Floor space in a mobile robot is short, so a 126 x 86 mm circuit board is to sit above the navigation controller instead of beside it. The controller's case is 130 mm wide, 76 mm deep and 40 mm high, stands on the steel floor plate, and has a row of plugs on its front and its back that must stay reachable. The board has four M3 holes at 116 x 76 mm and soldered pins underneath. It is dry inside, but the robot shakes as it crosses floor joints.

The plugs leave at the front and back, so the tray may only come down at the sides. It is a bridge, open at both ends, with 146 mm between its legs and 47 mm under its top. The controller has 8 mm free on each side and 7 mm above.

The load is one board, and 2 mm DC01 sheet with four bends carries it without rattling. The top is 150 x 90 mm, so it backs the whole board and shields it from below. Zinc plating is enough in a dry place.

The board needs distance for its soldered pins. Four 4.2 mm holes take pressed-in M3 standoffs, 10 mm long, which hold it 8 mm above the sheet. They stay in the tray, so nothing has to be held from underneath when the board is changed.

The feet reach 20 mm outward, with four holes for M5 screws set from above.

CAD program (build123d, mm):

```python
"""Board tray."""

from build123d import *

CLEAR = {3: 3.4, 4: 4.5, 5: 5.5, 6: 6.6, 8: 9}
CLINCH_HOLE = 4.2  # for M3 clinch nuts and standoffs
THIN, SHEET, THICK, HEAVY = 1.5, 2, 3, 5  # sheet gauges; the heavy one takes an M5 thread
BEND_R = {THIN: 2, SHEET: 2, THICK: 3, HEAVY: 8}
BED = 33
HAT_FOOT = 20
TRAY_Z, TRAY_SPAN, TRAY_DEPTH, TRAY_SCREW = 82, 150, 90, (87, 30)
IO_SCREW = (58, 38)


def four(x, y):
    return [(x, y), (-x, y), (-x, -y), (x, -y)]


def bent_strip(points, t):
    """The section of sheet bent through square corners; the points run along its middle."""
    with BuildSketch() as strip:
        with BuildLine():
            FilletPolyline(*points, radius=BEND_R[t] + t / 2)
        trace(line_width=t)
    return strip.sketch


def hat(width, top, depth, screws):
    """A sheet bridge on two feet; width and top are outside sizes."""
    x, z, t = width / 2 - SHEET / 2, top - SHEET / 2, SHEET
    foot = width / 2 + HAT_FOOT
    with BuildPart() as part:
        extrude(Plane.XZ * bent_strip([(-foot, t / 2), (-x, t / 2), (-x, z), (x, z), (x, t / 2), (foot, t / 2)], t), depth / 2, both=True)
        with Locations(*four(*screws)):
            Hole(CLEAR[5] / 2)
    return part.part


with BuildPart() as part:
    add(hat(TRAY_SPAN, TRAY_Z - BED, TRAY_DEPTH, TRAY_SCREW))
    with Locations(*four(*IO_SCREW)):
        Hole(CLINCH_HOLE / 2)

result = part.part
```
